- Short upright that holds a cabinet's door sill rail up from its base rail. Two stand in front and two behind.
- The base rail's top is at z 175 above the floor and the sill rail's underside at z 275.
- From the cabinet's left side and front face, the struts are centred at x 835 and 1650, y 22 and 1330. Both rails are 40 mm wide.
- At x 1650 the M16 stud of a levelling foot comes up out of the base rail. It is up to 2 mm off the strut's centre in either direction, and reaches z 202 when the foot is wound up for rolling. It must turn freely.
- A door post stands on the sill above the front strut at x 1650. The whole dry cabinet is under 1,000 kg.
- Spilled solvent and water are possible.
- Yearly need: 160.

The levelling stud rules out a solid bar or a plate on the centre line: with the foot wound up, it stands 27 mm inside the strut. So the strut is a piece of square tube, 40 × 40 × 2 mm and 100 mm long. Its bore is 36 mm, and with the stud 2 mm off centre there are still 8 mm between them.

The tube is as wide as the rails above and below, so its front and rear walls line up with theirs and load passes from wall to wall. Strength is ample: if one strut carried the entire cabinet, 9.8 kN on 294 mm² would be 33 MPa.

All four are alike, sawn square from 304 tube without further work. Those at x 835 meet no stud, but a second kind of piece would gain nothing. 304 resists the spills and is TIG-welded to both rails.

CAD program (build123d, mm):

```python
"""Sill strut. It stands along z about its own centre line; its foot, at z = 0 here, is at z 175 above the floor in the cabinet."""

from build123d import *

UNDER = 115
SILL = 315
TUBE, TUBE_WALL, TUBE_R, BASE_H = 40, 2, 4, 60
BASE = UNDER + BASE_H
ADD, CUT = Mode.ADD, Mode.SUBTRACT


def rod(d, start, end, mode=ADD):
    way = Vector(end) - Vector(start)
    with Locations(Plane(start, z_dir=way)):
        Cylinder(d / 2, way.length, align=(Align.CENTER, Align.CENTER, Align.MIN), mode=mode)


length = SILL - TUBE - BASE
h = TUBE
tapped = ()

with BuildPart() as part:
    with BuildSketch():
        RectangleRounded(TUBE, h, TUBE_R)
        RectangleRounded(TUBE - 2 * TUBE_WALL, h - 2 * TUBE_WALL, TUBE_R - TUBE_WALL, mode=CUT)
    extrude(amount=length)
    for x, z in tapped:
        rod(5, (x, -h / 2, z), (x, 0, z), CUT)

result = part.part
```
